Folding propeller blades swing on this piece, between a hub below and a plate above.

- An M4 bolt passes hub, this piece and plate, and is drawn tight.
- The blade's aluminium eye has an 8 mm bore and is 7 mm high.
- On the hub lie, in order: a 0.8 mm plastic washer, the eye, a second such washer, a 0.3 mm shim and a wave washer, 0.5 mm thick and 1.6 high when free.
- The blade must stay where a hand puts it, yet swing out when the rotor starts. That grip should hardly change when the stack varies by 0.1 mm.
- At full speed the blade pulls outward with 1.55 kN.
- Wet with crop spray. 6,000 a year.

The bolt must be tight while the blade stays free, so the bush takes the whole clamping force and stands taller than the parts that turn. Its length therefore sets the blade's grip.

The washers, eye and shim add up to 8.9 mm. I make the bush 9.6 mm long, which leaves 0.7 mm for the wave washer. That presses it by 0.9 mm, so a scatter of 0.1 mm changes the force by only about a ninth, and the washer still isn't flat.

Outside it measures 7.95 mm, for 0.05 mm of play in the eye; the bore is 4.1 mm for the bolt. The blade's pull spreads over 7.95 x 7 mm, or 28 MPa.

It is turned from 303 stainless bar, which cuts freely, resists the spray and is harder than the eye that rubs on it.

CAD program (CadQuery, mm):

```python
"""Pivot bush."""

import cadquery as cq

BELL_TOP = 41
HUB_H = 8
BUSH_D = 8
WASHER_T = 0.8
EYE_H = 7
HUB_TOP = BELL_TOP + HUB_H
SHIM_T = 0.3
WAVE_GAP = 0.7
BOLT_HOLE = 4.1
SHIM_Z = HUB_TOP + EYE_H + 2 * WASHER_T
GRIP_H = SHIM_Z + SHIM_T + WAVE_GAP - HUB_TOP


def ring(outside, bore, length):
    return cq.Workplane("XY").circle(outside / 2).circle(bore / 2).extrude(length)


BUSH_SIZE = (BUSH_D - 0.05, BOLT_HOLE, GRIP_H)

result = ring(*BUSH_SIZE)
```
